Closing the back of a prosthetic hand over its electronics, this piece comes off for service and is made 60 times a year. In mm from the wrist face (x) and the arm's axis (z up), it fits round a 49 mm wrist plug that ends at x = 17 and has two M2 threads at x = 13.5, 15 degrees above the horizontal, and it meets the palm along a line from z 3 at the wrist through z 4.5 at x 49 to z -1.5 from x 56 on; the palm's own edge lies 0.2 mm below that line. Two M2 screws come up through the palm at x 73, 18.1 mm each side of the middle, on posts that end at z 19.5; a circuit board's top is at z 21.3, with parts 3.5 mm high and a push button at x 60 that reaches z 28.3, a rubber boot is glued inside the front edge, and the hand may be 85 mm broad.

The board's parts reach z 24.8, so the crown stands at about 28 mm with a 2 mm wall, which leaves about 1 mm above the tallest part. Flat facets and broad bevels bring the sides down to a breadth of 76 mm.

I print it in PETG, standing on its cuff, in 0.12 mm layers. The layers then run across the back of the hand. A mould wouldn't pay for 60 pieces.

The cuff is 55 mm outside with a 49.2 mm bore. Two countersunk screws hold it to the plug. In front, two 6 mm bosses with heat-set inserts come down on the palm's posts. The cover seats there and not on the seam, so the seam can keep a gap. It is 0.2 mm measured upright, and narrows to 0.12 mm where the seam falls steeply at x 54 to 56.

The button comes through a 4.2 mm hole in a recess 0.7 mm deep at the rear and 0.5 mm in front, which lets a finger find it. Shallow grooves mark three of the recess's sides. The front edge runs forward to x = 96 in the middle and back to 80 at the sides.

The part in CadQuery (millimetres):

```python
"""Back cover."""

import math
import cadquery as cq

CLEARANCE = {1.6: 1.8, 2: 2.4, 2.5: 2.9, 3: 3.4}
SUNK_HEAD = 2.24  # ISO 10642: head over thread diameter
INSERT_LENGTH = 4
COLLAR_LENGTH = 10
PLUG_D = 49
PLUG_T = 7
PLUG_FACE = COLLAR_LENGTH + PLUG_T
CUFF_D, CUFF_X = 55, 9.5
HAND_ROWS = [(17, 27.3, 27.3, 11.3, 11.3, -11.3, -27.3, 11.3, 26), (28, 32, 27, 21, 14, -8, -23, 15, 8), (42, 37.5, 28, 26, 17, -3, -14, 25, 5),
             (54, 38, 28, 27, 18, -2.5, -8.7, 31.5, 5), (82, 38, 27.5, 28, 18, -2.5, -8.7, 31.5, 5), (96, 38, 25.5, 27, 17, -2.5, -8.7, 31.5, 5)]
HAND_WALL = 2
HAND_SEAM = [(0, 3), (17, 3), (49, 4.5), (54, 1), (56, -1.5), (100, -1.5)]  # x, z
COVER_FRONT = [(80, 45), (80, 38), (83, 34), (96, 24)]  # x, half width
CUFF_SCREW_X = 13.5
CUFF_COVER_ANGLE = 15
MODE_BUTTON_AT, BUTTON_RECESS, BUTTON_SLIT = (60, 0), (9, 8, 0.7), (0.9, 1.3)
COVER_SCREWS, COVER_BOSS_Z = [(73, -18.1), (73, 18.1)], 19.5


def polar(radius, angle):
    return radius * math.cos(math.radians(angle)), radius * math.sin(math.radians(angle))


def radial(x, radius, angle):
    """A plane that faces outward from the arm's axis; the angle runs from +y toward +z."""
    return cq.Plane(origin=(x, *polar(radius, angle)), xDir=(1, 0, 0), normal=(0, *polar(1, angle)))


def spun(corners):
    """A turned solid about x through corners (x, diameter)."""
    return cq.Workplane("XY").polyline([(x, d / 2) for x, d in corners]).close().revolve(360, (0, 0, 0), (1, 0, 0))


def sunk_hole(size, depth):
    """Room for a countersunk screw whose head lies flush with z = 0."""
    head, hole = SUNK_HEAD * size / 2, CLEARANCE[size] / 2
    return (
        cq.Workplane("XZ")
        .polyline([(0, 3), (head, 3), (head, 0), (hole, hole - head), (hole, -depth), (0, -depth)])
        .close()
        .revolve(360, (0, 0, 0), (0, 1, 0))
    )


def insert_hole(size, room=1):
    """The seat of a heat-set insert, with room for the screw's tip under it, from z = 0 down."""
    return cq.Workplane("XY").circle((size + 1) / 2).extrude(-INSERT_LENGTH - room)


def cuff_seats(angle, radius=CUFF_D / 2 - 0.2):
    return [radial(CUFF_SCREW_X, radius, a) for a in (angle, 180 - angle)]


def hand_skin(wall=0):
    """The faceted body from which palm and back cover are cut."""
    sections, slip = [], wall * math.tan(math.pi / 8)
    for x, half, top, crown, shoulder, foot, bottom, sole, r in HAND_ROWS:
        right = [(sole - slip, bottom + wall), (half - wall, foot + slip), (half - wall, shoulder - slip), (crown - slip, top - wall)]
        corners = right + [(-y, z) for y, z in reversed(right)]
        outline = cq.Wire.makePolygon([cq.Vector(x, y, z) for y, z in corners], close=True)
        sections.append(outline.fillet2D(r - wall, outline.Vertices()))
    return cq.Workplane(obj=cq.Solid.makeLoft(sections, True))


def cuff():
    return spun([(CUFF_X, PLUG_D + 0.2), (CUFF_X, CUFF_D - 1.6), (CUFF_X + 0.8, CUFF_D), (PLUG_FACE, CUFF_D), (PLUG_FACE, PLUG_D + 0.2)])


def above_seam():
    """All that lies above the seam between palm and back cover."""
    line = [*HAND_SEAM, (HAND_SEAM[-1][0], 60), (HAND_SEAM[0][0], 60)]
    return cq.Workplane("XZ").polyline(line).close().extrude(60, both=True)


front = [*COVER_FRONT, *((x, -y) for x, y in reversed(COVER_FRONT))]
long, wide, deep = BUTTON_RECESS
crown = HAND_ROWS[3][2]

cover = (
    hand_skin()
    .cut(hand_skin(HAND_WALL))
    .union(cuff())
    .intersect(above_seam())
    .intersect(cq.Workplane("XY").polyline([(0, 45), *front, (0, -45)]).close().extrude(40, both=True))
)

bosses = (
    cq.Workplane("XY", origin=(0, 0, COVER_BOSS_Z))
    .pushPoints(COVER_SCREWS)
    .circle(3)
    .extrude(crown - 1 - COVER_BOSS_Z)
)
cover = cover.union(bosses)
for x, y in COVER_SCREWS:
    cover = cover.cut(insert_hole(2).rotate((0, 0, 0), (1, 0, 0), 180).translate((x, y, COVER_BOSS_Z)))

for seat in cuff_seats(CUFF_COVER_ANGLE):
    cover = cover.cut(cq.Workplane(obj=sunk_hole(2, 4).val().moved(cq.Location(seat))))

recess = cq.Workplane("XY", origin=(*MODE_BUTTON_AT, crown - deep))
cover = cover.cut(recess.rect(long, wide).extrude(3)).cut(recess.circle(2.1).extrude(3, both=True))

# slits each side of the button, and one behind it
slits = cq.Workplane("XY", origin=(*MODE_BUTTON_AT, crown))
cover = cover.cut(
    slits.pushPoints([(1, side * (wide - BUTTON_SLIT[0]) / 2) for side in (-1, 1)])
    .rect(long - 2, BUTTON_SLIT[0])
    .extrude(-BUTTON_SLIT[1])
).cut(
    slits.center(-(long - BUTTON_SLIT[0]) / 2, 0)
    .rect(BUTTON_SLIT[0], wide - 2)
    .extrude(-BUTTON_SLIT[1])
)

result = cover
```
